Four bundles of cables and hoses, up to 32 mm thick, climb the back of a steel column and need something to be tied to at least every 350 mm. The run goes from 0.6 to 6.4 m above the floor; a flange joint from 2.02 to 2.10 m interrupts it, and equal pieces are wanted for the whole run. The column's face is flat over 310 mm and can be welded to. Ties must be easy to thread and renew with the trays in place, indoors. A year's machines take 1,200 pieces.

Ties need room behind the sheet, so the tray is a shallow channel that stands on its two flanges, with the bundles on its back. It is cut from 3 mm S235, folded, welded to the column by the flanges and painted. The flanges are 25 mm high, which leaves 22 mm behind the sheet for threading a tie.

Four lanes at 40 mm pitch give each 32 mm bundle 8 mm to its neighbour, and the tray is 200 mm wide. Five rows of slots, 300 mm apart, keep within the 350 mm asked for. Each row has five slots of 24 x 8 mm, one on either side of every lane, so neighbouring lanes share a slot. The length is 1,400 mm: one tray fits the 1,420 mm below the joint, and three fit the 4,300 mm above it.

CAD program (CadQuery, mm):

```python
"""Cable tray. It stands on its two flanges; the bundles are tied on its back."""

import cadquery as cq


def both(half, middle=0):
    return (middle - half, middle + half)


TIE_SLOT = (24, 8)
CABLE_TRAY = (200, 25, 1400)
CABLE_TRAY_T = 3
TRAY_LANES, TRAY_ROWS = (-60, -20, 20, 60), range(-600, 601, 300)


wide, high, long = CABLE_TRAY
bend = 2.5 * CABLE_TRAY_T

inside = (
    cq.Workplane("XY", origin=(0, 0, -high))
    .box(long, wide - 2 * CABLE_TRAY_T, high - CABLE_TRAY_T, centered=(True, True, False))
    .edges("|X and >Z")
    .fillet(bend - CABLE_TRAY_T)
)
piece = (
    cq.Workplane("XY", origin=(0, 0, -high))
    .box(long, wide, high, centered=(True, True, False))
    .edges("|X and >Z")
    .fillet(bend)
    .cut(inside)
)

# Slots for cable ties, each along the x axis of its place.
slot_rows = sorted({y + side for y in TRAY_LANES for side in both(20)})
tie_slots = (
    cq.Workplane("XY")
    .pushPoints([(x, y) for x in TRAY_ROWS for y in slot_rows])
    .slot2D(*TIE_SLOT)
    .extrude(CABLE_TRAY_T, both=True)
)

result = piece.cut(tie_slots)
```
